Each of two AA cells in a toy meets one single contact at the rear end of its bay, which takes 0.4 A in use and 1.2 A when the motor stalls, so 200,000 are needed a year. The bay's end wall is 1.5 mm thick, with a window 1.2 mm high that is open at one side for a strip up to 6.2 mm wide; the cell's axis lies 5.6 mm below the window's sill at one cell and 7.0 mm at the other, and the bay's door at least 12.8 mm below it. A cell of 50.3 mm ends 2.5 mm inside the wall, and a thin lead is soldered on behind the wall; the toy is dropped and its cells are changed by hand.

The contact hangs through the window like a clip on the wall, so it needs no rivet. It is blanked from 0.25 mm phosphor bronze strip, 6 mm wide, which springs and conducts well, then formed on a multi-slide and nickel plated.

Inside the bay the strip runs down the wall and turns up again as a hairpin. That gives a long leaf in little depth. Its crown meets the cell about 1 mm or less from its axis at either height. If a dropped cell pushes hard, the tip lands on the strip behind it before the leaf can take a set.

The tab behind the wall leans in by 4.5 degrees and pinches it. A 1.2 mm hole in the tab takes the lead for soldering.

In this shape the crown only just touches a 50.3 mm cell. The leaf has to be formed further open to press on it, and by how much is settled by a force test.

The model, in CadQuery:

```python
"""Cell contact. A hairpin that hangs on the bay's end wall, with a solder tab behind; its tip lands on its back before it can take a set.

The origin is the underside of the clip's middle, about 0.5 mm above the window's sill; x points into the bay, z up."""

import math
import cadquery as cq

CONTACT_THICK = 0.25
CONTACT_WIDTH = 6
CONTACT_BEND = 0.5
CONTACT_LEAF, CONTACT_TAB = [(0.4, -90), (11.75, 90), (0.25, 90), (0.3, -7), (5.4, 52), (1.9, 0)], [(0.4, -94.5), (5.5, 0)]


def sin(degrees):
    return math.sin(math.radians(degrees))


def cos(degrees):
    return math.cos(math.radians(degrees))


def contact_strip(runs, way, width):
    """Strip that runs from the middle of the clip toward +x (way 1) or -x (way -1), bent as runs says."""
    x, z, heading = 0, CONTACT_THICK / 2, 0
    path = cq.Workplane("XZ").moveTo(x, z)
    for length, bend in runs:
        x, z = x + way * cos(heading) * length, z + sin(heading) * length
        path = path.lineTo(x, z)
        if bend:
            radius = math.copysign(CONTACT_BEND + CONTACT_THICK / 2, bend)
            middle, end = [
                (x + way * (sin(heading + a) - sin(heading)) * radius, z + (cos(heading) - cos(heading + a)) * radius)
                for a in (bend / 2, bend)
            ]
            path = path.threePointArc(middle, end)
            (x, z), heading = end, heading + bend
    return (
        cq.Workplane("YZ")
        .center(0, CONTACT_THICK / 2)
        .rect(width, CONTACT_THICK)
        .sweep(path.wire().val())
    )


TAB_HOLE, TAB_HOLE_DOWN = 1.2, 4.4

tab_hole = cq.Workplane("YZ", origin=(-1, 0, -TAB_HOLE_DOWN)).circle(TAB_HOLE / 2).extrude(0.5, both=True)

result = (
    contact_strip(CONTACT_LEAF, 1, CONTACT_WIDTH)
    .union(contact_strip(CONTACT_TAB, -1, CONTACT_WIDTH))
    .cut(tab_hole)
)
```
